A hinge half is bonded to the outside of a drone's aluminium arm tube and backed up by two M3 screws, 24 mm apart along the tube, which need something to screw into inside it. The tube is 35 mm outside and 32 mm inside; the screws point at its axis and their tips stop 11.5 mm short of it, and tightening pulls each with about 1.7 kN. A 10 mm braid of wires slides along the middle of the bore each time the arm folds and must not be caught or rubbed, and 2,000 sets a year are needed.

Loose nuts can't be held inside a tube, and bolts right through would cross the braid. One bar with both threads solves that: the first screw holds it while the second finds its hole.

The bar is 36 mm long, 10 mm wide and 5 mm thick. Its back is rounded to the bore's 16 mm radius, so it lies flat against the wall and can't turn. Its inner face stands 11 mm from the tube's axis. The screw tips stay 0.5 mm inside it, and the braid has 6 mm to spare.

That thickness gives each M3 screw 4.5 mm of thread, one and a half diameters, which is enough for 1.7 kN in aluminium 6061-T6. The section is the same from end to end, so bars are sawn from profile, then drilled and tapped.

The part in build123d (millimetres):

```python
"""Nut bar. Lies inside the arm tube and takes the leaf's screws"""

from build123d import *

TUBE_D, TUBE_WALL = 35, 1.5
TUBE_R = TUBE_D / 2
LEAF_SCREWS = (31, 55)
NUT_BAR_SIZE = (36, 10, 5)


def discs(d, places=((0, 0),), plane=Plane.XY):
    with BuildSketch(plane) as sketch:
        with Locations(*places):
            Circle(d / 2)
    return sketch.sketch


def panel(size, radius=0, at=(0, 0), plane=Plane.XY):
    with BuildSketch(plane) as sketch:
        with Locations(at):
            RectangleRounded(size[0], size[1], radius) if radius else Rectangle(size[0], size[1])
    return sketch.sketch


CUT = Mode.SUBTRACT


def nut_bar_section():
    _, width, thick = NUT_BAR_SIZE
    bore = TUBE_R - TUBE_WALL
    return discs(2 * bore, plane=Plane.YZ) & panel((thick + 1, width), at=(bore - thick / 2 + 0.5, 0), plane=Plane.YZ)


screws = LEAF_SCREWS
d = 3

with BuildPart() as p:
    extrude(nut_bar_section(), NUT_BAR_SIZE[0] / 2, both=True)
    extrude(discs(d, [(x - sum(screws) / 2, 0) for x in screws], Plane.XZ), -TUBE_R, mode=CUT)

result = p.part
```
